- Carries the front of a load seat in a heavy-lift drone.
- It spans between two 25 mm struts of the welded aluminium cage. From the centre plane, at the bar's own height, the struts' axes are 180 mm to either side, and lean outward going up at 24 degrees from vertical.
- The seat's flat pan rests on top. Two vertical M6 bolts hold it, 70 mm either side of the centre plane, with nuts underneath.
- Worst load: 34 kg at a 2.5 g landing, or 834 N, taken as if the seat's rear support gave no help.
- A power box's lid lies 25 mm below the bar's axis. The lid must slide out under the bar.
- The ends are closed by welding.
- The shop needs two a year.

With all 834 N on the two bolts, each puts 417 N at 110 mm from a strut, which makes 46 N m. The bolts are vertical, so their holes take metal from the top and bottom of the tube, where bending is worst. A 25 x 2 tube keeps roughly 500 mm3 there and sees about 92 MPa. With a 1.5 mm wall it would be about 115 MPa. That would hold in T6, but I prefer the thicker wall under bolts that squeeze the tube.

At 25 mm diameter, 12.5 mm stays free above the lid, enough for the nuts. A deeper tube would take that room.

The bar is sawn from 6061-T6 to 352 mm. A hole saw notches both ends to the leaning struts, at 66 degrees to the bar. Two 6.6 mm holes go right through for the seat bolts, and also let air out while the ends are welded. The 3 mm vent, drawn for the same purpose, is not needed here, but does no harm at mid-height.

CAD program (build123d, mm):

```python
"""Seat bar.

The cage's points have X toward the nose, Y to the left and Z up. The finished bar lies along X from the right strut's axis, with Y up and Z toward the nose; the centre plane is at X = 180.
"""

import math
from collections import namedtuple
from build123d import *

TUBE_D = 25
RAIL_WALL = 2
BRACE_WALL = 1.5
BEAM_D = 40
BEAM_X = 935
BEAM_Z = 590
POST_X = BEAM_X + (BEAM_D - TUBE_D) / 2  # posts stand flush with the beams
SIDE_Y = 143
LEAN = 2
FLOOR = -335
RAIL_KNEES = [(-410, 305), (270, 305), (465, 178)]
STRUT_X = -10
VENT_D, VENT_AT = 3, 60  # lets the air out while a tube is welded shut
EAR_LAND, NOTCH_REACH = 1.8, 45  # of the fish mouths
SEAT_BAR_Z = 312
SEAT_BOLT_Y = 70
CLEARANCE = {3: 3.4, 4: 4.5, 5: 5.5, 6: 6.6, 8: 9}
UP = (Align.CENTER, Align.CENTER, Align.MIN)
X = Vector(1, 0, 0)
Z = Vector(0, 0, 1)
SIGNS = (1, -1)


def sin(angle):
    return math.sin(math.radians(angle))


def cos(angle):
    return math.cos(math.radians(angle))


def on(side, point):
    """A point or direction of the left side, on the side named."""
    return Vector(point.X, side * point.Y, point.Z)


def side_plane(side):
    return Plane((0, side * SIDE_Y, BEAM_Z), x_dir=X, z_dir=(0, -cos(LEAN), -side * sin(LEAN)))


def on_frame(x, height):
    return side_plane(1).from_local_coords((x, height, 0))


def rail_way(end):
    return (Vector(*RAIL_KNEES[-1 if end > 0 else 0]) - Vector(end * POST_X, SIDE_Y)).normalized()


def on_rail(x):
    """A point on the left side rail: on its straight middle, or on one of its straight ends."""
    if RAIL_KNEES[0][0] < x < RAIL_KNEES[1][0]:
        return Vector(x, RAIL_KNEES[0][1], BEAM_Z)
    end = 1 if x > 0 else -1
    return Vector(end * POST_X, SIDE_Y, BEAM_Z) + rail_way(end) * ((x - end * POST_X) / rail_way(end).X)


Notch = namedtuple("Notch", "node way host host_d")  # way: from the node into the tube; host: the axis of the tube that it meets
Brace = namedtuple("Brace", "start end start_host end_host d wall", defaults=(TUBE_D, BRACE_WALL))


def ear(notch, d):
    """How far short of its node a tube is sawn, so that the ears of its fish mouth keep a land."""
    half = min(notch.way.get_angle(way * notch.host) for way in SIGNS) / 2
    return round(math.sqrt((notch.host_d / 2) ** 2 - (d / 2 - EAR_LAND) ** 2) * sin(half) / cos(half), 1)


def fish_mouth(notch):
    """What the hole saw takes: the host's own diameter, along its axis."""
    return Solid.make_cylinder(notch.host_d / 2, 2 * NOTCH_REACH, Plane(notch.node - notch.host * NOTCH_REACH, z_dir=notch.host))


def brace_plane(brace):
    way = (brace.end - brace.start).normalized()
    return Plane(brace.start, x_dir=way, z_dir=way.cross(brace.start_host))


def brace_notches(brace):
    """Both fish mouths, with the brace along X from its first node."""
    plane = brace_plane(brace)
    hosts = [plane.to_local_coords(brace.start + host).normalized() for host in (brace.start_host, brace.end_host)]
    return [Notch(Vector(), X, hosts[0], TUBE_D), Notch(X * (brace.end - brace.start).length, -X, hosts[1], TUBE_D)]


def sawn_ends(brace):
    return [notch.node.X + notch.way.X * ear(notch, brace.d) for notch in brace_notches(brace)]


def bolt_plane(plane, point, way):
    return Plane(plane.to_local_coords(point), z_dir=plane.to_local_coords(plane.origin + way))


def side_strut(side):
    return Brace(on(side, on_frame(STRUT_X, FLOOR)), on(side, on_rail(STRUT_X)), X, X)


def cross_bar(point, host, d=TUBE_D, wall=BRACE_WALL):
    return Brace(on(-1, point), point, on(-1, host), host, d, wall)


STRUT_WAY = (side_strut(1).end - side_strut(1).start).normalized()
SEAT_BAR = cross_bar(side_strut(1).start + STRUT_WAY * ((SEAT_BAR_Z - side_strut(1).start.Z) / STRUT_WAY.Z), STRUT_WAY, wall=RAIL_WALL)
PAN_BOLTS = [(Vector(STRUT_X, side * SEAT_BOLT_Y, SEAT_BAR_Z), Z) for side in SIGNS]
brace = SEAT_BAR
bolts = PAN_BOLTS

plane, (start, end) = brace_plane(brace), sawn_ends(brace)
with BuildPart() as tube:
    with BuildSketch(Plane.YZ.offset(start)):
        Circle(brace.d / 2)
        Circle(brace.d / 2 - brace.wall, mode=Mode.SUBTRACT)
    extrude(amount=end - start)
    add([fish_mouth(notch) for notch in brace_notches(brace)], mode=Mode.SUBTRACT)
    with Locations((VENT_AT, 0, 0)):
        Cylinder(VENT_D / 2, brace.d, align=UP, mode=Mode.SUBTRACT)
    for point, way in bolts:
        with Locations(bolt_plane(plane, point, way)):
            Cylinder(CLEARANCE[6] / 2, 2 * brace.d, mode=Mode.SUBTRACT)

result = tube.part
```
